Behind the motor of a robot's last wrist joint sits a round drive board, 62 mm across, whose 48 V, 5 A bridge must pass its heat to the motor housing without warming the brake and encoder between them; this part carries the board and that heat, 300 times a year. From the motor housing's rear end, 55.4 mm across with two radial M2.5 threads 5 mm forward of it at 90° and 270°, the brake (52 mm across) and encoder (53 mm) reach 22 mm back, and the board's near face lies at 28.5 mm, on three M2.5 screws on a 45 mm circle at 60°, 180° and 300°. The transistors cover 12 to 23 mm from the axis at 0°, 26 mm wide, under a soft thermal pad; brake and encoder leads come out sideways at −38° and 151°, 8.5 and 16.5 mm back, with plugs already fitted, and the joint's turning cable tube, 16.5 mm across, passes the centre and ends 26.5 mm back; from 27 mm back a still sleeve of 18.6 mm leads on through the board.

The heat has to go round the brake and encoder, so the part is a cup: a floor under the transistors and a wall leading forward to the motor housing. Aluminium 6061 conducts well, and the cup is turned.

Its skirt slides 8.5 mm over the housing with 0.08 mm of play, filled with thermal paste, and stops on a step at the housing's end. Inside, the 54 mm bore leaves 1 mm of air round the brake and 0.5 mm round the encoder; the floor stays 1 mm behind the encoder.

The floor is 2.5 mm thick. Three milled posts, 3 mm high, hold the board off it and leave room for the pad; their M2.5 threads run through post and floor. A 21 mm opening clears the turning cable tube by 2.2 mm all round; the sleeve stops 1.5 mm behind the floor. Two milled windows let the leads out and run the cup's whole length of 34 mm, from the board's side through the skirt's front edge; the round end of their 14 mm slot leaves them 13 mm wide at the outside of the wall and 9 mm at its inside. The cup comes from the board's side, and so it slides on over leads that already have their plugs. Windows only 20 mm high, open toward the board alone, would leave a closed ring 14 mm long in front of them, under which the leads, with wires about 1 mm thick, would have to lie in the 0.5 mm round the encoder. The floor still joins the two halves of the wall, and each half has its screw.

The model, in build123d:

```python
"""Heat sink 20. A cup that carries the drive board and leads the bridge's heat round encoder and brake, touching neither. It sits on the motor housing with thermal paste.
z runs forward along the joint's axis from 0 at the joint's seam; the motor housing's rear end lies at z = -91.3."""

import math
from types import SimpleNamespace
from build123d import *

SEAM_GAP = 1
SLIP = 0.08
GLAND_W = 2.2
FACE_RING = 1
FRICTION_FOIL = 0.2
LEAD_IN = 0.5
PITCH = {2.5: 0.45, 3: 0.5, 4: 0.7, 5: 0.8, 6: 1, 8: 1.25, 12: 1.75}
CLEAR = {2.5: 2.9, 3: 3.4, 4: 4.5, 5: 5.5, 6: 6.6, 8: 9, 12: 13.5}
HEAD = {2.5: 4.5, 3: 5.5, 4: 7, 5: 8.5, 6: 10, 8: 13, 12: 18}  # ISO 4762
SUNK_HEAD = 2.24  # ISO 10642, times the thread
SUNK_BELOW = 0.6  # a countersunk head under a round face
LENGTHS = (5, 6, 8, 10, 12, 16, 20, 25, 30, 35, 40, 45, 50)
BAND_T = 2
FLANGE_R = 44
BOARD_T, SPACER_H = 1.6, 3
PLUGS = {"in": "J1", "out": "J2", "motor": "J3", "brake": "J4", "encoder": "J5", "torque": "J6", "aux": "J7", "wrist": "J8"}
PLUG_PLACES = {"large": dict(zip(PLUGS, [(35, 100), (35, -100), (38, 0), (40, 38), (40, -38), (41, 152), (41, -152), (23, -139)])),  # radius, angle
               "small": dict(zip(PLUGS, [(24, 110), (24, -110), (26, 0), (26, 38), (26, -151), (26, 151), (15, -136)]))}
FUSE_PLACE, FUSE_POCKET_R, FUSE_POCKET_DEPTH = (18, -149), 6.5, 1.5  # the wrist's fuse under the large board, and the heat sink's room for its live caps
HEXAGON_STANDOFF_MALE_M = 3  # both threads, major diameter
HEXAGON_STANDOFF_MALE_STUD = 6  # stud length


def circle(radius, count, z, start=0, down=False):
    return [Rot(0, 0, start + k * 360 / count) * Location((radius, 0, z), (180 * down, 0, 0)) for k in range(count)]


def around(radius, count, z):
    return [Rot(0, 0, (k + 0.5) * 360 / count) * Location((radius, 0, z), (0, 90, 0)) for k in range(count)]


def plain(places, d, depth, through=True, bore=None, sink=None, ream=False):
    """bore: diameter and depth of a counterbore; sink: diameter of a countersink."""
    return SimpleNamespace(places=places, d=d, depth=depth, through=through, bore=bore, sink=sink, ream=ream, pitch=None)


def tapped(places, m, depth, through=False, pitch=None):
    """depth: of the wall, or in a blind hole how far the screw goes in."""
    holes = plain(places, m, depth if through else math.ceil(2 * depth + 3 * PITCH[m]) / 2, through)
    holes.pitch = pitch or PITCH[m]
    return holes


def sunk(places, m, depth):
    return plain(places, CLEAR[m], depth, sink=SUNK_HEAD * m + 2 * SUNK_BELOW)


def dowelled(places, d, length, through=None):
    """The reamed holes on the two sides of a dowelled face. through: the wall, if the second hole passes it."""
    return (plain(places, d, length / 2, False, ream=True),
            plain([at * Rot(180, 0, 0) for at in places], d + 0.02, through or length / 2 + 0.5, bool(through), ream=True))


def screw_for(grip, m, hold=1.5):
    return min(length for length in LENGTHS if length >= grip + hold * m)


class Drive(SimpleNamespace):
    """The sizes of one cartridge, and the levels and hole patterns that follow from them."""

    @classmethod
    def of(cls, **sizes):
        j = cls(**sizes)
        j.race_in, j.race_out, j.race_w = j.roller[0] / 2, j.roller[1] / 2, j.roller[2]
        j.shaft_r, j.ball_r, j.ball_w = j.ball[0] / 2, j.ball[1] / 2, j.ball[2]
        j.rim_top = SEAM_GAP + j.spigot_h
        j.race_low = -j.lip - j.race_w
        j.sensor_top = -j.lip - PILOT
        j.case_low = j.race_low - PILOT
        j.seat = j.case_low - j.bolt_m - 2
        j.hub_face = j.race_low - COLLAR - 1
        j.cup_face = j.hub_face - FRICTION_FOIL
        j.spline_top = j.cup_face - j.cup_h
        j.spline_low = j.spline_top - j.spline_w
        j.shield_low = j.spline_low - j.shield_t
        j.front_ball = j.spline_low - SHAFT_SEAL_W - 2
        j.boss_low = j.front_ball - j.ball_w - RING_GROOVE - RING_EDGE
        j.drum_top = j.boss_low - 0.5
        j.stack_top = j.drum_top - 1 + sizes.get("nested", 0)  # a wide rotor reaches over the end shield's boss
        j.stack_low = j.stack_top - j.stack
        j.rear_ball = j.stack_low - j.winding - 1
        j.motor_low = j.rear_ball - j.ball_w - SPRING_H - 2
        j.lead_z = j.rear_ball + j.lead_d / 2
        j.brake_low = j.motor_low - j.brake_h
        j.code_top, j.shaft_low = j.brake_low - 0.5, j.brake_low - 3
        j.hub_low, j.reader_low = j.motor_low - HUB_GAP - HUB_LENGTH, j.brake_low - READER_H
        j.sink_top, j.sink_low = j.rear_ball - 0.5, j.reader_low - SINK_GAP - j.sink_t
        j.sink_r, j.sink_room = j.motor_r + SINK_SKIRT, max(j.brake_r + SINK_GAP, j.motor_r - 1.5)
        j.board_z = j.sink_low - SPACER_H
        j.dish_r = j.spigot_r - j.rim_w
        j.web = j.sensor_top - GAUGE_ROOM
        j.tube_top, j.tube_low, j.tube_bore = j.sensor_top + 5, j.sink_low - 1, j.tube_r - j.tube_wall
        j.band_r = sizes.get("band_r", j.skin_r - BAND_T)
        j.cam_r, j.hub_seat, j.code_seat = j.circlip.d / 2, j.shaft_r - 0.5, j.shaft_r - 2
        j.shaft_top = j.spline_top + j.circlip.slot + j.circlip.edge
        j.tube_seal_z = j.shaft_top + 0.5
        j.tooth_tip = j.tooth_root + j.tooth_h
        j.spoke_groove = (j.hub_r - 0.1, j.rim_r + 0.1)
        j.motor = sizes.get("motor", j.size)

        # Grooves: the radius of the floor, the low and the high flank
        j.shaft_grooves = [(j.circlip.groove / 2, j.spline_top, j.spline_top + j.circlip.slot), (j.shaft_r - RING_DEPTH, j.front_ball, j.front_ball + RING_GROOVE)]
        j.hub_grooves = [(j.hub_seat - RING_DEPTH, j.hub_low - RING_GROOVE, j.hub_low)]
        j.shield_grooves = [(j.ball_r + RING_DEPTH, j.front_ball - j.ball_w - RING_GROOVE, j.front_ball - j.ball_w)]

        bolt_head, brake_head, rear_wall = j.bolt_m + 0.5, j.small_m + 0.5, j.rear_ball - j.motor_low
        gear_grip, reader_grip, reader_top = j.spline_w + 2 * j.shield_t, READER_H + REAR_PILOT - j.post_m - 0.5, j.brake_low + REAR_PILOT
        j.bolt_length = screw_for(-j.seat - bolt_head, j.bolt_m)
        j.case_length = max(length for length in LENGTHS if length <= -j.seat - brake_head - 0.5)
        j.spline_length = screw_for(gear_grip, j.gear_m)
        j.flange_length = screw_for(j.floor - j.sensor_top, j.bolt_m, 1.2)
        j.cup_length = sizes.get("cup_length", screw_for(j.boss_t + FRICTION_FOIL, j.gear_m, 1.25))
        j.brake_length = screw_for(j.brake_h - REAR_PILOT - brake_head, j.small_m)
        j.reader_length = screw_for(reader_grip, j.post_m)
        j.post_length, j.guard_length = (screw_for(BOARD_T + more, j.post_m) for more in (0, GUARD_T))

        bolts = lambda z: circle(j.bolt_r, j.bolts, z, 180 / j.bolts)
        keepers = lambda z: circle(j.bolt_r, 4, z)
        spline = lambda z: circle(j.spline_bolt_r, SPLINE_SCREWS, z, 180 / SPLINE_SCREWS, True)
        cup = lambda z: circle(j.boss_bolt_r, CUP_SCREWS, z, 180 / CUP_SCREWS, True)
        flange = lambda z: circle(j.flange_bolt_r, j.flange_screws, z, 180 / j.flange_screws)
        brake = lambda z: circle(j.brake_bolt_r, 3, z, 0, True)
        reader = lambda z: circle(j.reader_bolt_r, 3, z, 80, True)
        j.link_threads = tapped(bolts(j.seat), j.bolt_m, j.bolt_length + j.seat + bolt_head)
        j.case_bolts = plain(bolts(0), CLEAR[j.bolt_m], -j.case_low, bore=(HEAD[j.bolt_m] + 0.5, bolt_head))
        j.case_keepers = plain(keepers(0), CLEAR[j.small_m], -j.case_low, bore=(HEAD[j.small_m] + 0.5, -j.seat - j.case_length - 0.5))
        j.gear_bolts = plain(bolts(j.case_low), CLEAR[j.bolt_m], j.case_low - j.seat)
        j.gear_keepers = tapped(keepers(j.case_low), j.small_m, j.case_low - j.seat, True)
        j.gear_threads = tapped(spline(j.spline_top), j.gear_m, j.spline_length - gear_grip)
        j.spline_holes = plain(spline(j.spline_low), CLEAR[j.gear_m], j.spline_w)
        j.shield_holes = plain(spline(j.shield_low), CLEAR[j.gear_m], j.shield_t)
        j.motor_holes = plain(circle(j.spline_bolt_r, SPLINE_SCREWS, j.shield_low, 180 / SPLINE_SCREWS), CLEAR[j.gear_m], j.shield_t)
        j.motor_threads = tapped(brake(j.motor_low), j.small_m, rear_wall, True)
        j.motor_lead = plain([Location((j.motor_r, 0, j.lead_z), (0, 90, 0))], j.lead_d, j.motor_r - j.stator_r + j.stator_rim + 0.5)
        j.cup_holes = plain(cup(j.cup_face - j.boss_t), CLEAR[j.gear_m], j.boss_t)
        j.hub_threads = tapped(cup(j.hub_face), j.gear_m, j.web - j.hub_face, True)
        j.rim_threads = tapped(flange(j.sensor_top), j.bolt_m, j.flange_length - j.floor + j.sensor_top)
        j.flange_holes = plain(flange(j.floor), CLEAR[j.bolt_m], j.floor - j.sensor_top)
        j.gauge_lead = plain(circle(j.hub_r - 1.5, 1, j.floor, 90), GAUGE_LEAD_D, j.floor - j.sensor_top)
        j.post_thread = tapped(circle(j.tube_r + 7.5, 1, j.floor, -j.tie_turn), HEXAGON_STANDOFF_MALE_M, HEXAGON_STANDOFF_MALE_STUD)
        j.flange_pin = plain(circle((j.dish_r + FACE_RING + GLAND_W + j.spigot_r) / 2, 1, j.rim_top, 180 + 108 / j.bolts), j.pin_d, PIN_LENGTH / 2, False, ream=True)
        joint_depth = (j.rim_w + 0.3, True) if j.floor < j.spigot_h / 2 else (j.joint_length + SUNK_BELOW + j.spigot_r - j.band_r, False)
        j.joint_threads = tapped(around(j.spigot_r, j.bolts, j.rim_top - j.spigot_h / 2), j.joint_m, *joint_depth)  # one between each two notches
        j.joint_holes = sunk(around(j.band_r, j.bolts, j.rim_top - j.spigot_h / 2), j.joint_m, j.band_r - j.spigot_r + 0.3)
        j.link_pin = plain([at * Rot(180, 0, 0) for at in j.flange_pin.places], j.pin_d + 0.1, PIN_LENGTH / 2 + 0.5, False)
        j.brake_holes = plain(brake(reader_top), CLEAR[j.small_m], j.brake_h - REAR_PILOT, bore=(HEAD[j.small_m] + 0.5, brake_head))
        j.brake_threads = tapped(reader(reader_top), j.post_m, j.reader_length - reader_grip)
        j.reader_holes = plain(reader(j.reader_low), CLEAR[j.post_m], READER_H + REAR_PILOT, bore=(HEAD[j.post_m] + 0.5, j.post_m + 0.5))
        j.board_threads = tapped(circle(j.post_r, 3, j.board_z, 180, True), j.post_m, SPACER_H + j.sink_t, True)
        skirt = lambda r: around(r, 2, (j.sink_top + j.motor_low) / 2)
        j.sink_holes = plain(skirt(j.sink_r), CLEAR[j.post_m], SINK_SKIRT + 0.3, bore=(HEAD[j.post_m] + 0.5, SINK_SPOT))
        j.sink_threads = tapped(skirt(j.motor_r), j.post_m, SINK_SCREW_LENGTH + SINK_SPOT - SINK_SKIRT)

        # Notches, open to the outside: their angles, the radius that they reach in to, and their width
        j.bolt_notches = ([k * 360 / j.bolts for k in range(j.bolts)], j.bolt_r - HEAD[j.bolt_m] / 2 - 0.5, HEAD[j.bolt_m] + 1)
        j.lead_notches = ([-PLUG_PLACES[j.family][name][1] for name in ("brake", "encoder")], min(j.board_r, j.sink_room - 2), SINK_WINDOW)
        j.window_top = j.sink_top + 1  # out through the skirt's front edge, so that the cup slides on over the leads
        j.fuse_pockets = circle(FUSE_PLACE[0], 1, j.sink_low, -FUSE_PLACE[1], True) if "wrist" in PLUG_PLACES[j.family] else []

        # Dowels: the holes that they are pressed into, and those that slide over them
        j.seat_pin, j.gear_pin = dowelled(circle(j.bolt_r, 1, j.seat, -360 / j.bolts), j.pin_d, PIN_LENGTH, j.case_low - j.seat)
        j.rim_pins, j.drive_pins = dowelled([circle(j.flange_bolt_r, 1, j.sensor_top, turn)[0] for turn in (90, 270 + 360 / j.flange_screws)], j.pin_d, PIN_LENGTH)
        j.brake_pin = plain(circle(j.brake_bolt_r, 1, j.motor_low, 180), REAR_PIN_D, REAR_PIN_LENGTH / 2, False, ream=True)
        j.magnet_pin, j.reader_pin = dowelled(circle(j.reader_bolt_r, 1, reader_top, 150, True), REAR_PIN_D, REAR_PIN_LENGTH)
        return j


PILOT, COLLAR, SPRING_H, SHAFT_SEAL_W, READER_H, GAUGE_ROOM, GAUGE_LEAD_D, PIN_LENGTH = 2, 3, 1.5, 4, 9.5, 1.5, 5, 10
REAR_PILOT, REAR_PIN_D, REAR_PIN_LENGTH = 1.5, 3, 8  # motor to brake, and brake to encoder reader
HUB_GAP = 1
HUB_LENGTH = 10
SINK_SKIRT, SINK_GAP, SINK_SPOT, SINK_SCREW_LENGTH, SINK_WINDOW = 2.5, 1, 0.4, 8, 14  # a heat sink; the leads slide in along its windows
GUARD_T = 2
SPLINE_SCREWS = 12
CUP_SCREWS = 8
RING_GROOVE = 0.8
RING_DEPTH = 0.5
RING_EDGE = 1
CIRCLIP_22 = SimpleNamespace(d=22, t=1.2, groove=21, slot=1.3, edge=1.7, lug=4.2, lug_w=4, back=2.8, hole=2, gap=3.6, grams=1.5)  # DIN 471
SMALL = dict(family="small", metal=("aluminium 7075-T6", "aluminium"), ball=(25, 32, 4), ball_name="6705", ball_grams=8, circlip=CIRCLIP_22, encoder_grams=(22, 16, 29),
             steady=(20, 27, 4), steady_name="6704", steady_grams=6, tube_seal_r=16, tube_collar_r=10, tooth_root=13.5, tooth_h=1, hub_grams=14,
             shaft_seal_r=16, shaft_bore=9, tube_r=8.5, tube_wall=1, lip=5, small_m=3, brake_h=14, ring_r=20, reader_r=26.5, reader_bolt_r=23.2,
             sink_t=2.5, post_r=22.5, post_m=2.5, board_r=31, tie_turn=22, tie_h=7, bundle_r=2.8)
SIZE_20 = Drive.of(**SMALL, size=20, ratio=100, gear_nm=64, rated=40, peak=107, skin_r=47, band_r=FLANGE_R - 0.5, case_r=44, bolt_r=40, bolt_m=3, bolts=8, gear_r=36.5,
                roller=(50, 66, 8), neck_r=27.5, seal_r=31, spigot_r=40, spigot_h=13, rim_w=8, floor=5, joint_m=3, joint_length=8, pin_d=3,
                flange_bolt_r=22, flange_screws=12, hub_r=15.5, rim_r=19.3, spoke_w=6, spoke_t=2.4, spoke_fillet=1, window_corner=1.7,
                spline_r=35, spline_w=7.5, spline_bolt_r=31, gear_m=3, cup_h=21.3, pitch_r=25.4, boss_r=16.5, boss_bore=10, boss_bolt_r=13, boss_t=4, shield_t=3,
                stator_r=25, stack=18, gap_r=19, rotor_bore=15, winding=4, stator_rim=1.5, slots=18, poles=20, motor_r=27.7, lead_d=8,
                brake_r=26, brake_bolt_r=21, motor_nm=0.55, motor_amps=5, motor_rpm=3000, motor_grams=(130, 55), brake_nm=0.6,
                grams=dict(spline=130, cup=55, cam=70, race=80, brake=150))
DOWN = (Align.CENTER, Align.CENTER, Align.MAX)


def profile(*points):
    """A half section through (radius, z); a third number chamfers that corner, or rounds it if "round" follows."""
    corners = []
    for before, point, after in zip(points[-1:] + points[:-1], points, points[1:] + points[:1]):
        at = Vector(*point[:2])
        corners += [at + (Vector(*other[:2]) - at).normalized() * point[2] for other in (before, after)] if len(point) == 3 else [at]
    with BuildSketch(Plane.XZ) as sketch:
        with BuildLine():
            Polyline(*corners, close=True)
        make_face()
        for r, z, radius, _ in (point for point in points if "round" in point):
            fillet(sketch.vertices().sort_by_distance((r, z))[0], radius)
    return sketch.sketch


def turned(sketch, at=Location()):
    with BuildPart() as body:
        revolve(sketch, Axis.Z)
    return at * body.part


def drill(*patterns, frame=Location()):
    """Cuts hole patterns in the part being built. A blind thread is drilled three pitches deeper than it is tapped."""
    for holes in patterns:
        r = holes.d / 2
        if holes.sink:
            mouth = [(0, 4), (holes.sink / 2 + 4, 4), (r, r - holes.sink / 2)]
        elif holes.bore:
            mouth = [(0, 0), (holes.bore[0] / 2, 0), (holes.bore[0] / 2, -holes.bore[1]), (r, -holes.bore[1])]
        else:
            mouth = [(0, 0), (r, 0)]
        end = [(r, -holes.depth)]
        if holes.pitch and not holes.through:
            end += [(r - holes.pitch / 2, -holes.depth), (r - holes.pitch / 2, -holes.depth - 3 * holes.pitch)]
        elif holes.ream:
            end += [(r - 0.1, -holes.depth), (r - 0.1, -holes.depth - 1)]
        tool = turned(profile(*mouth, *end, (0, end[-1][1])))
        add([frame * at * tool for at in holes.places], mode=Mode.SUBTRACT)


def notches(angles, inner, width, z):
    with BuildSketch(Plane.XY.offset(z)) as sketch:
        with Locations([Rot(0, 0, angle) * Pos(inner + 1.5 * width, 0) for angle in angles]):
            SlotOverall(3 * width, width)
    return sketch.sketch


def sink_cup(j):
    bore, step, floor, opening = j.motor_r + SLIP, j.motor_low - REAR_PILOT, j.sink_low + j.sink_t, j.tube_r + 2
    with BuildPart() as cup:  # the motor's leads pass over its outer chamfer
        revolve(profile((bore, j.sink_top, LEAD_IN), (j.sink_r, j.sink_top, 1.2), (j.sink_r, j.sink_low, 1), (opening, j.sink_low), (opening, floor),
                        (j.sink_room, floor), (j.sink_room, step), (bore, step)), Axis.Z)
    return cup.part


j = SIZE_20

with BuildPart() as sink:
    add(sink_cup(j))
    with Locations(j.board_threads.places):
        Cylinder(j.post_m + 0.5, SPACER_H, align=DOWN)
    extrude(notches(*j.lead_notches, j.sink_low), j.window_top - j.sink_low, mode=Mode.SUBTRACT)
    for at in j.fuse_pockets:
        with Locations(at):
            Cylinder(FUSE_POCKET_R, FUSE_POCKET_DEPTH, align=DOWN, mode=Mode.SUBTRACT)
    drill(j.board_threads, j.sink_holes)

result = sink.part
```
